This part closes the front of a servo motor, carries its main bearing and bolts it to a gear case full of oil. Stations run rearward from the mounting face. The case has an 80 H7 bore for a 10 mm pilot, four M8 screws on a 130 mm circle at 45 degrees, and an 88 x 2 O-ring for our face. A 42 x 7 shaft seal has its back at -2.5, and a 47 x 14 bearing lies from 1 to 15, clamped by a plate with four M4 screws on a 59 mm circle at 45 degrees. The motor housing, with an 89 H7 bore, meets the part at 11; four M4 bolts arrive from behind at (±45, ±29). The bearing brings 1.6 kN, the housing 9.6 N m, and the room is 130 mm square. We need 4,000 a year.

Bearing, seal and pilot must share one axis, so one casting holds all three and they are turned on it. The plate is 11 mm thick, too heavy for pressure die casting, so I choose gravity die casting in A356 with 1.3 mm of stock on machined faces.

The bearing sits in a 56 mm hub with a 4.5 mm wall. A recess in front and a pocket behind thin the web beside the hub to 5 mm; four ribs run from the plate-screw bosses to the rim. The hub ends at 14.8, so the clamping plate nips the bearing by 0.2 mm. A notch and a shallow groove let adhesive round the outer ring, since the aluminium seat loosens when warm.

The plate is 115 mm square with its corners cut. The M4 bolts get 8.5 mm of thread, over twice their diameter. A groove 3 wide and 1.5 deep squeezes the 2 mm O-ring by a quarter.

The part in CadQuery (millimetres):

```python
"""Front flange."""

import math
import cadquery as cq

FLANGE_STOCK = 1.3
CAST_R = 1
LEAD_IN = 0.5
M4_CORE = 3.3
FRONT_OD = 47
FRONT_W = 14
FRONT_BEARING_AT = 1
BOND_GROOVE_W, BOND_GROOVE_DEPTH, BOND_NOTCH_D = 5, 0.15, 2.5  # adhesive enters by a notch and fills a groove round the front outer ring
SEAL_OD = 42
SEAL_AT = -2.5
FLANGE, FLANGE_T, FLANGE_CUT, FLANGE_DRAFT = 115, 11, 11, 1.5
PILOT_D, PILOT_L, PILOT_CHAMFER = 80, 10, 0.8  # h7, for the gear case
RECESS_OD, RECESS_ID, RECESS_DEPTH = 71, 52, 3
RING_GROOVE_D, RING_GROOVE_W, RING_GROOVE_DEPTH = 91, 3, 1.5  # for the gear case's O-ring 88 x 2
MOUNT_CIRCLE, MOUNT_D, MOUNT_SINK = 130, 9, 11  # four M8 screws
TIE_X, TIE_Y = 45, 29
TIE_RECESS_D, TIE_RECESS_DEPTH = 8, 2.5
SEAL_SHOULDER_D = 39
SPIGOT_L, SPIGOT_ID = 3, 82
HUB_D, POCKET_STEP_D, POCKET_FLOOR_AT, POCKET_STEP_AT = 56, 72, -2, 5
PLATE_CIRCLE = 59
PLATE_NIP = 0.2
PLATE_TAP = 9
PLATE_DRILL = 11.5
BOSS_D, RIB_W = 9, 3
PLATE_AT = FRONT_BEARING_AT + FRONT_W
HUB_END_AT = PLATE_AT - PLATE_NIP
FRONT_REGISTER_D = 89


def polar(radius, angle):
    return radius * math.cos(math.radians(angle)), radius * math.sin(math.radians(angle))


def on_circle(diameter, angles):
    return [polar(diameter / 2, a) for a in angles]


def at_height(points, z):
    return [(x, y, z) for x, y in points]


DIAGONALS = (45, 135, 225, 315)
MOUNT_HOLES = on_circle(MOUNT_CIRCLE, DIAGONALS)
PLATE_HOLES = on_circle(PLATE_CIRCLE, DIAGONALS)
TIE_HOLES = [(TIE_X, TIE_Y), (-TIE_X, TIE_Y), (-TIE_X, -TIE_Y), (TIE_X, -TIE_Y)]


def section(points, radius=0, rounded=()):
    """Half section through (r, z) points, for a revolve; the points numbered in rounded get the radius."""
    half = cq.Sketch().polygon([*points, points[0]])
    if rounded:
        half = (
            half.vertices()
            .filter(lambda v: any(math.dist(v.toTuple()[:2], points[i]) < 1e-6 for i in rounded))
            .fillet(radius)
            .reset()
        )
    return cq.Workplane("XZ").placeSketch(half)


def flange_casting():
    """The front flange as it leaves the die, which parts at the mounting face."""
    stock = FLANGE_STOCK
    front, rear, hub_end = -PILOT_L - stock, FLANGE_T + stock, HUB_END_AT + stock
    floor, spigot_end = RECESS_DEPTH - PILOT_L, FLANGE_T + SPIGOT_L + stock
    pilot, spigot = PILOT_D / 2 + stock, FRONT_REGISTER_D / 2 + stock
    seal, shoulder, seat = SEAL_OD / 2 - stock, SEAL_SHOULDER_D / 2 - stock, FRONT_OD / 2 - stock
    plate = (
        cq.Sketch()
        .rect(FLANGE, FLANGE)
        .vertices().chamfer(FLANGE_CUT).reset()
        .vertices().fillet(2).reset()
    )
    casting = (
        cq.Workplane("XY", origin=(0, 0, -stock))
        .placeSketch(plate)
        .extrude(rear + stock, taper=FLANGE_DRAFT)
        .cut(cq.Workplane("XY").cylinder(3 * rear, spigot - 1))
    )
    turned = section([
        (spigot + 3, -stock), (pilot + 0.3, -stock), (pilot, front),  # pilot
        (RECESS_OD / 2 + 0.2, front), (RECESS_OD / 2 - 0.2, floor), (RECESS_ID / 2 + 0.2, floor), (RECESS_ID / 2 - 0.2, front),  # recess
        (seal + 0.2, front), (seal - 0.2, SEAL_AT - stock), (shoulder + 0.1, SEAL_AT - stock), (shoulder - 0.1, -stock),  # seal bore
        (shoulder + 0.1, FRONT_BEARING_AT + stock), (seat - 0.3, FRONT_BEARING_AT + stock), (seat + 0.3, hub_end),  # bearing bore
        (HUB_D / 2, hub_end), (HUB_D / 2 + 0.8, POCKET_FLOOR_AT), (POCKET_STEP_D / 2 - 0.5, POCKET_FLOOR_AT),  # hub and pocket
        (POCKET_STEP_D / 2, POCKET_STEP_AT), (SPIGOT_ID / 2 - 0.5, POCKET_STEP_AT), (SPIGOT_ID / 2, spigot_end),
        (spigot, spigot_end), (spigot + 0.2, rear), (spigot + 3, rear),  # spigot
    ], CAST_R, (1, 4, 5, 8, 12, 15, 16, 17, 18, 21)).revolve(360, (0, 0, 0), (0, 1, 0))

    draft = math.tan(math.radians(2))
    boss_l = hub_end - POCKET_FLOOR_AT + 1
    bosses = (  # bosses for the bearing plate's screws
        cq.Workplane("XY", origin=(0, 0, hub_end - boss_l))
        .pushPoints(PLATE_HOLES)
        .circle(BOSS_D / 2 + boss_l * draft)
        .extrude(boss_l, taper=2)
    )
    rib_h = FLANGE_T - POCKET_FLOOR_AT - 0.5
    ribs = (  # ribs from the bosses to the rim
        cq.Workplane("XY", origin=(0, 0, FLANGE_T - 1 - rib_h))
        .polarArray((PLATE_CIRCLE + SPIGOT_ID) / 4 + 1, DIAGONALS[0], 360, 4)
        .rect((SPIGOT_ID - PLATE_CIRCLE) / 2 + 2 * rib_h * draft, RIB_W + 2 * rib_h * draft)
        .extrude(rib_h, taper=2)
    )
    return casting.union(turned).union(bosses).union(ribs)


def tapped_hole(diameter, core, tapped, drilled):
    """The room of a blind tapped hole that runs down from z = 0, with the drill's point."""
    point = core / 2 * math.tan(math.radians(20))
    half = section([(0, 0), (diameter / 2, 0), (diameter / 2, -tapped), (core / 2, -tapped), (core / 2, -drilled), (0, -drilled - point)])
    return half.revolve(360, (0, 0, 0), (0, 1, 0))


far, spigot, end = FLANGE, FRONT_REGISTER_D / 2, FLANGE_T + SPIGOT_L
seal, shoulder, seat, c = SEAL_OD / 2, SEAL_SHOULDER_D / 2, FRONT_OD / 2, LEAD_IN
turned_faces = section([  # the turned faces
    (seal + c, -PILOT_L), (PILOT_D / 2 - PILOT_CHAMFER, -PILOT_L), (PILOT_D / 2, PILOT_CHAMFER - PILOT_L), (PILOT_D / 2, 0), (far, 0),
    (far, FLANGE_T), (spigot, FLANGE_T), (spigot, end - c), (spigot - c, end), (SPIGOT_ID / 2 - 2, end), (SPIGOT_ID / 2 - 2, HUB_END_AT),
    (seat + c, HUB_END_AT), (seat, HUB_END_AT - c), (seat, FRONT_BEARING_AT), (shoulder, FRONT_BEARING_AT),
    (shoulder, SEAL_AT), (seal, SEAL_AT), (seal, 2 * c - PILOT_L),
]).revolve(360, (0, 0, 0), (0, 1, 0))
flange = flange_casting().intersect(turned_faces)

# the adhesive's groove, and its notch
groove_at = FRONT_BEARING_AT + FRONT_W / 2
flange = flange.cut(
    cq.Workplane("XY", origin=(0, 0, groove_at)).cylinder(BOND_GROOVE_W, seat + BOND_GROOVE_DEPTH)
).cut(
    cq.Workplane("XY", origin=(0, seat, groove_at)).circle(BOND_NOTCH_D / 2).extrude(FRONT_W)
)

flange = flange.cut(
    cq.Workplane("XY")
    .circle((RING_GROOVE_D + RING_GROOVE_W) / 2)
    .circle((RING_GROOVE_D - RING_GROOVE_W) / 2)
    .extrude(RING_GROOVE_DEPTH)
)

mounting_face = cq.Workplane(cq.Plane(origin=(0, 0, 0), xDir=(1, 0, 0), normal=(0, 0, -1)))
flange = (
    flange.copyWorkplane(mounting_face)
    .pushPoints(MOUNT_HOLES)
    .cskHole(MOUNT_D, MOUNT_SINK, 90)
    .pushPoints(TIE_HOLES)  # M4 through
    .cboreHole(4, TIE_RECESS_D, TIE_RECESS_DEPTH)
)

plate_hole = tapped_hole(4, M4_CORE, PLATE_TAP, PLATE_DRILL)
for position in at_height(PLATE_HOLES, HUB_END_AT):  # M4
    flange = flange.cut(plate_hole.translate(position))

result = flange
```
